The outside of each of the pilot's lower legs rests against two flat metal plates of a powered exoskeleton, and a pad must spread the pressure there, up to 750 N at the upper plate, through clothing and sweat; two pads are needed a year. Measured down from the upper plate's top edge, the plates cover 0 to 75 mm and 171.5 to 246.5 mm, and screw ends stand 2 mm proud of them on the centre line at 19, 61, 189 and 229 mm. Leg straps pass through slots in the plates whose near edges lie 48.5 mm either side of the centre line, and these must stay free.

A single pad over both plates also bridges the gap between them, so no plate edge presses into the leg there. It is cut from 20 mm sheet of firm closed-cell EVA foam, about 100 kg/m³, thick enough to bury the 2 mm screw ends, and is glued to both plates.

Its 90 mm width stops 3.5 mm short of the strap slots on each side. It runs from 2 to 250 mm, so it covers the lower plate's bottom edge by 3.5 mm. Over the upper plate, 750 N on 90 × 73 mm is 0.11 MPa. This foam gives by less than half at that pressure, so at least 8 mm of it stays over the screw ends; a soft open-cell foam would go flat on them and soak up sweat.

The pad has no holes, since nothing needs to pass through it and an opening would bare the metal. Its corners are rounded to 10 mm, which makes them less likely to catch on clothing and peel.

CAD program (CadQuery, mm):

```python
"""Shank pad. y points up from the knee's axis, so the upper plate's top edge lies at y = -112; the face at z = 20 is glued to the plates."""

import cadquery as cq

PAD_HALF, PAD_Y, PAD_T = 45, (-114, -362), 20

result = (
    cq.Workplane("XY", origin=(0, sum(PAD_Y) / 2, 0))
    .rect(2 * PAD_HALF, PAD_Y[0] - PAD_Y[1])
    .extrude(PAD_T)
    .edges("|Z")
    .fillet(10)
)
```
